This is the upper level of a bench stand that carries a robot hand. It rests on four posts, 17 mm across with M5 threads in their ends, and holds the hand's foot. Measured from the middle of the front pair of posts, the posts stand at x ±45 and y 0 and 82 mm. The foot has 5 mm thick toes with M5 clearance holes at x ±30, y 13, and M5 threads in its underside at x ±27, y 50.

The hand's thumb hangs just in front, so nothing may reach further forward than y = −11. The worst load is 147 N downward, 132 mm in front of the front posts. The stand is used indoors, and weight low down helps it to stand. Ten are needed a year.

The load tries to lift the plate off its rear posts: 147 × 132 / 82 / 2 = 118 N on each screw, which an M5 takes easily. Strength therefore doesn't set the thickness. I take 10 mm of stainless 304, which puts about 0.9 kg into the stand and leaves room for sunk heads and full threads.

The plate is 110 × 102 mm and ends 10 mm in front of the front posts' centres, clear of the thumb. The post screws go in from above, in counterbores 5.5 mm deep, so their heads lie below the surface. The toes are screwed down from above into M5 threads in the plate. The foot's rear threads open downward, so those two screws come from below, with their heads sunk in the underside.

It's milled from a sawn block, counterbored from both faces, and passivated. The corners have a 3 mm radius.

CAD program (FreeCAD, mm):

```python
"""Deck plate. The front posts' centres, y = 0 in the brief, lie at y = 78 here; z = 0 is the underside."""

import FreeCAD as App
import Part
from FreeCAD import Vector

STAND_W, BASE_L, DECK_Y, PLATE_T, PLATE_R = 110, 170, 68, 10, 3
POST_INSET = 10
POSTS = [(s * (STAND_W / 2 - POST_INSET), y) for y in (DECK_Y + POST_INSET, BASE_L - POST_INSET) for s in (-1, 1)]
TOE_SCREWS = [(s * 30, 91) for s in (-1, 1)]
HEEL_SCREWS = [(s * 27, 128) for s in (-1, 1)]  # from under the deck
CLEAR = {1.6: 1.8, 2: 2.2, 2.5: 2.7, 3: 3.4, 5: 5.5}
HEAD = {1.6: 3.2, 2: 4.1, 2.5: 4.8, 3: 6, 5: 9.5}  # counterbores
Z = Vector(0, 0, 1)


def bore(shape, points, out, d, depth):
    """Drills holes from points on a face that looks along `out`."""
    return shape.cut([Part.makeCylinder(d / 2, depth, Vector(*p), -out) for p in points])


def counterbored(shape, points, out, m, sink, depth):
    shape = bore(shape, points, out, CLEAR[m], depth)
    return bore(shape, points, out, HEAD[m], sink)


part = Part.makeBox(STAND_W, BASE_L - DECK_Y, PLATE_T, Vector(-STAND_W / 2, DECK_Y, 0))
part = part.makeFillet(PLATE_R, [e for e in part.Edges if e.BoundBox.ZLength > PLATE_T / 2])
part = counterbored(part, [(x, y, PLATE_T) for x, y in POSTS], Z, 5, 5.5, PLATE_T)
part = bore(part, [(x, y, PLATE_T) for x, y in TOE_SCREWS], Z, 5, PLATE_T)  # M5
part = counterbored(part, [(x, y, 0) for x, y in HEEL_SCREWS], -Z, 5, 5.5, PLATE_T)

result = part.removeSplitter()
Part.show(result)
```
